- Flat heaters lie on the outside of an oven's chamber, one on each side of a stiffening hoop. This part presses both on the wall.
- Datum: the wall is z 0, the hoop's middle y 0.
- The hoop is 40 wide and 30 high. An M5 stud stands out of its back at y 0, up to z 38.5.
- The heaters are 4 thick and 116 wide, with middles at y −82 and +82. On the back of each, midway across its width and in line with the stud, is a conical dimple, 5.4 across at its foot and 1.2 high, which keeps the heater in place.
- The heaters reach 300 °C and grow by a few tenths of a millimetre.
- Soft insulation is laid over everything afterwards, so the part should be narrow and low.
- Needed: eight an oven, 8,000 a year.

One stud has to serve two heaters, so the part is a bridge: a crown on the hoop and a foot on each heater. It is stamped from 2 mm quarter-hard stainless strip, 20 wide and 184 long overall; 8,000 a year pay for the tool, and the steel stands 300 °C without a coating.

The crown is 44 mm between its bend lines, just enough for its inside radii to clear the 40 mm hoop. The legs fall at 60° and the feet lie flat on the heaters from about 39 to 92 mm from the middle.

A 6 mm hole in each foot drops over the dimple with 0.3 mm of play all round, which holds the heater and lets it grow. The dimple stays below the strip's surface. The crown's hole is 5.5 mm, for the M5 stud.

The shape is drawn as clamped. Free, the crown's bends are 3° tighter, so that tightening the nut springs the feet onto the heaters.

The model, in build123d:

```python
"""Heater brace. Straddles the rear hoop; its sprung feet press a heater on the wall at each side. The wall is z = 0."""

import math
from build123d import *

CLEARANCE = {2.2: 2.4, 3: 3.4, 4: 4.5, 5: 5.5, 6: 6.6, 10: 11}  # ISO 273
RIB_H = 30
HEATER_T = 4
HEATER_PITCH = 164
DIMPLE_D, DIMPLE_H = 3, 1.2  # two on each heater, in holes of the braces
BRACE_L = 184
BRACE_W = 20
BRACE_T = 2
BRACE_STUD = (5, 10)
BRACE_CROWN = 44
BRACE_SLOPE = 60
BRACE_SPAN = BRACE_CROWN + 2 * (RIB_H - HEATER_T) / math.tan(math.radians(BRACE_SLOPE))


def folded(points, t, r=None):
    """The section of a sheet folded along these corners of its middle plane; inside radius r, or one thickness."""
    with BuildSketch() as section:
        with BuildLine():
            FilletPolyline(*points, radius=(r or t) + t / 2)
        trace(line_width=t)
    return section.sketch


foot, crown = HEATER_T + BRACE_T / 2, RIB_H + BRACE_T / 2
half = [(BRACE_CROWN / 2, crown), (BRACE_SPAN / 2, foot), (BRACE_L / 2, foot)]
with BuildPart() as brace:
    extrude(Plane.YZ * folded([(-y, z) for y, z in reversed(half)] + half, BRACE_T), BRACE_W / 2, both=True)
    Hole(CLEARANCE[BRACE_STUD[0]] / 2)
    with GridLocations(0, HEATER_PITCH, 1, 2):
        Hole(DIMPLE_D / 2 + DIMPLE_H + 0.3)

result = brace.part
```
